- Top piece of a lift column: it carries a robot's mounting plate and houses the sockets and a signal light. Datum: the column's axis, at the top end of its tube, z up.
- Below: a tube 127 mm square with 13 mm chamfers. On it lies a 6 mm steel plate, 121 mm square with 11 mm chamfers; a slot 11.5 mm wide runs from each M10 place out through its corner. The tube has M10 threads at (±50.5, ±50.5) and M4 threads at (±39, ±56) mm.
- Above: the mounting plate at z = 43 mm. Its M10 screws pass down into the tube.
- Sockets facing +x: 14 x 14, 12 x 12 and 16 x 14 mm, 25 mm apart, 14 mm deep behind their panel. Plugs and a cable clamp need 50 mm in front, within the column's outline. The sockets' middles lie at z = 26.5 mm. M3 screws hold the panel at (y, z) = (±12.5, 37) and (±35, 15) mm, and the clamp at (-12.5, 15) mm.
- Light: 60 x 12 mm, on the -y face.
- Load: up to 15 kN at each M10 place.
- Dusty hall. 1,000 a year.

Thin walls, a deep recess and solid corners in one piece call for die casting, here in A380 with walls of about 3 mm. Thinner are the skirt, 1.8 mm under the three set-back faces, and the metal between the M4 counterbores and the faces beside them, 2.2 mm.

The four corners stay thick round the M10 holes, since the mounting plate's load goes down there. The skirt ends 0.4 mm above the tube, so the head bears on the steel plate and not on its own rim. Four M4 screws in counterbores hold it before the mounting plate goes on.

The recess is about 80 mm wide. Its back wall stands 5 mm beyond the axis, which leaves some 58 mm for panel, plugs and clamp inside the outline. It opens at the top, where the mounting plate closes it. A slide forms it together with the three socket openings.

The outside has 0.7° of draft and the core 1.5°. The light shines through a slot centred 22 mm up, which takes a second slide. The slot has 1° of draft and opens outward, since straight sides would drag on that slide as it draws; over the wall's 3 mm it widens by only 0.1 mm. Three faces lie 0.8 mm behind the corner posts.

CAD program (FreeCAD, mm):

```python
"""Head."""

import math
import FreeCAD as App
import Part
from FreeCAD import Vector

CLEAR = {4: 4.5, 10: 11.0}  # ISO 273 medium
YZ = App.Rotation(Vector(1, 1, 1), 120)  # x along y, normal +x
XZ = App.Rotation(Vector(1, 0, 0), 90)  # x along x, normal -y


def corners(x, y):
    return [(x, y), (-x, y), (-x, -y), (x, -y)]


def level(points, z):
    return [Vector(x, y, z) for x, y in points]


def rectangle(width, height, x=0, y=0):
    return [(x + dx, y + dy) for dx, dy in corners(width / 2, height / 2)]


def rounded(points, blend, grow=0):
    """Wire through counterclockwise corners, rounded by `blend` and then offset outward by `grow`."""
    points = level(points, 0)
    arcs = []
    for i, p in enumerate(points):
        a = (p - points[i - 1]).normalize()
        b = (points[(i + 1) % len(points)] - p).normalize()
        out_a, out_b = Vector(a.y, -a.x, 0), Vector(b.y, -b.x, 0)
        corner = p + (out_a + out_b) * (grow / (1 + out_a.dot(out_b)))
        r = blend + grow if a.cross(b).z > 0 else blend - grow
        half_turn = a.getAngle(b) / 2
        reach = r * math.tan(half_turn)
        middle = corner + (b - a).normalize() * (r / math.cos(half_turn) - r)
        arcs.append((corner - a * reach, middle, corner + b * reach))
    edges = []
    for i, arc in enumerate(arcs):
        edges.append(Part.makeLine(arcs[i - 1][2], arc[0]))
        edges.append(Part.Arc(*arc).toShape())
    return Part.Wire(edges)


def drafted(points, blend, length, taper):
    """Solid on a rounded outline, along z, that narrows by `taper` degrees."""
    end = rounded(points, blend, -abs(length) * math.tan(math.radians(taper)))
    end.translate(Vector(0, 0, length))
    return Part.makeLoft([rounded(points, blend), end], True, True)


def placed(shape, origin, rotation):
    return shape.transformed(App.Placement(origin, rotation).toMatrix())


HEAD_H = 43
TOP_PLATE_T = 6
INNER_W, INNER_CORNER, INNER_BLEND = 127, 13, 3  # width, chamfer, blend
TOP_BOLTS = corners(50.5, 50.5)
PLATE_SCREWS = corners(39, 56)
DRAFT = 1


def stage_outline(grow=0):
    """Corners and blend of the inner stage's outline."""
    half = INNER_W / 2 + grow
    side = half - INNER_CORNER - grow * (2 - math.sqrt(2))
    points = [(half, -side), (half, side), (side, half), (-side, half),
              (-half, side), (-half, -side), (-side, -half), (side, -half)]
    return points, max(INNER_BLEND + grow, 1)


HEAD_WALL, HEAD_SKIRT, HEAD_LIFT, HEAD_PANEL_W, HEAD_PANEL_DEEP = 3.5, 2.6, 0.4, 88, 0.8
RECESS_X, RECESS_W, RECESS_FLOOR, RECESS_WALL, RECESS_BEVEL = 5, 80, 9, 3, 2
HEAD_DRAFT, HEAD_ROOM_DRAFT, HEAD_SCREW_SEAT = 0.7, 1.5, 38
WINDOW_W = 60
WINDOW_H = 12
WINDOW_Z = 22
SOCKET_Z = 26.5
SOCKETS = {"power": (-25, 14, 14), "signal": (0, 12, 12), "network": (25, 16, 14)}  # y, width, height
PANEL_SCREWS = [(-12.5, 37), (12.5, 37), (-35, 15), (35, 15)]  # y, z
LOCK_SCREW = (-12.5, 15)  # y, z


def head_recess():
    """What the slide forms: the recess with its bevelled mouth, and the socket openings in its back wall."""
    deep = INNER_W / 2 - RECESS_BEVEL - RECESS_X
    grow = deep * math.tan(math.radians(DRAFT))
    middle = RECESS_FLOOR + 1 + 20
    recess = drafted(rectangle(RECESS_W - 1, 40, 0, middle), 3, deep, -DRAFT)
    bevel = drafted(rectangle(RECESS_W - 1 + 2 * grow, 40 + 2 * grow, 0, middle), 3 + grow, RECESS_BEVEL + 0.2, -45)
    bevel.translate(Vector(0, 0, deep))
    sockets = [drafted(rectangle(width + 1.2, height + 1.2, y, SOCKET_Z), 1, -RECESS_WALL - 2, 3)
               for y, width, height in SOCKETS.values()]
    return placed(recess.multiFuse([bevel, *sockets]), Vector(RECESS_X, 0, 0), YZ)


def slot(r, z):
    """Wire of the window's slot with end radius r."""
    x = (WINDOW_W - WINDOW_H) / 2
    low, high = WINDOW_Z - r, WINDOW_Z + r
    return Part.Wire([
        Part.makeLine(Vector(-x, low, z), Vector(x, low, z)),
        Part.Arc(Vector(x, low, z), Vector(x + r, WINDOW_Z, z), Vector(x, high, z)).toShape(),
        Part.makeLine(Vector(x, high, z), Vector(-x, high, z)),
        Part.Arc(Vector(-x, high, z), Vector(-x - r, WINDOW_Z, z), Vector(-x, low, z)).toShape(),
    ])


def head_window():
    """What the second slide forms: the light's slot, which opens outward."""
    length = 10
    r = WINDOW_H / 2
    window = Part.makeLoft([slot(r, 0), slot(r + length * math.tan(math.radians(DRAFT)), length)], True, True)
    return placed(window, Vector(0, -(INNER_W / 2 - 6), 0), XZ)


def head_room():
    """What the core forms: the seat of the top plate, the hollow above it and the holes of bolts and screws."""
    half = INNER_W / 2 - HEAD_WALL
    corner = [(half, 42), (42, 42), (42, 50), (33, 50), (33, half)]
    points = [(sx * x, sy * y) for sx, sy in corners(1, 1) for x, y in corner[::sx * sy]]
    hollow = drafted(points, 2.5, HEAD_H - HEAD_WALL - TOP_PLATE_T, HEAD_ROOM_DRAFT)
    wall = drafted(rectangle(100, RECESS_W + 2 * RECESS_WALL, RECESS_X - RECESS_WALL + 50), 3, HEAD_H, -HEAD_ROOM_DRAFT)
    room = hollow.cut(wall)
    room.translate(Vector(0, 0, TOP_PLATE_T))
    seat = drafted(*stage_outline(-HEAD_SKIRT), TOP_PLATE_T, 2)
    screws = [Part.makeCone(3.6, 3.1, HEAD_SCREW_SEAT - HEAD_WALL - TOP_PLATE_T, p)
              for p in level(PLATE_SCREWS, TOP_PLATE_T)]
    bolts = [Part.makeCone(CLEAR[10] / 2 + 0.9, CLEAR[10] / 2, HEAD_H, p) for p in level(TOP_BOLTS, 0)]
    return room.multiFuse([seat, *screws, *bolts])


def head_casting():
    head = drafted(*stage_outline(), HEAD_H - HEAD_LIFT, HEAD_DRAFT)
    head.translate(Vector(0, 0, HEAD_LIFT))
    section = Part.makePolygon([
        Vector(0, -HEAD_PANEL_W / 2, -1),
        Vector(2, -HEAD_PANEL_W / 2 - 3, -1),
        Vector(2, HEAD_PANEL_W / 2 + 3, -1),
        Vector(0, HEAD_PANEL_W / 2, -1),
        Vector(0, -HEAD_PANEL_W / 2, -1),
    ])
    panel = placed(Part.Face(section).extrude(Vector(0, 0, HEAD_H + 3)),
                   Vector(INNER_W / 2 - HEAD_PANEL_DEEP, 0, 0), App.Rotation(Vector(0, 1, 0), -HEAD_DRAFT))
    for turn in (90, 180, 270):  # the faces lie a little behind the corner posts
        head = head.cut(panel.rotated(Vector(0, 0, 0), Vector(0, 0, 1), turn))
    for core in (head_room(), head_recess(), head_window()):
        head = head.cut(core)
    return head


holes = []
for p in level(PLATE_SCREWS, HEAD_H):
    depth = HEAD_H - HEAD_SCREW_SEAT + HEAD_WALL + 0.5
    holes.append(Part.makeCylinder(CLEAR[4] / 2, depth, p, Vector(0, 0, -1)))
    holes.append(Part.makeCylinder(8 / 2, HEAD_H - HEAD_SCREW_SEAT, p, Vector(0, 0, -1)))
for y, z in [*PANEL_SCREWS, LOCK_SCREW]:
    holes.append(Part.makeCylinder(3 / 2, 4.5 + 1, Vector(RECESS_X + 1, y, z), Vector(-1, 0, 0)))

head = head_casting()
for hole in holes:
    head = head.cut(hole)

result = head.removeSplitter()
Part.show(result)
```
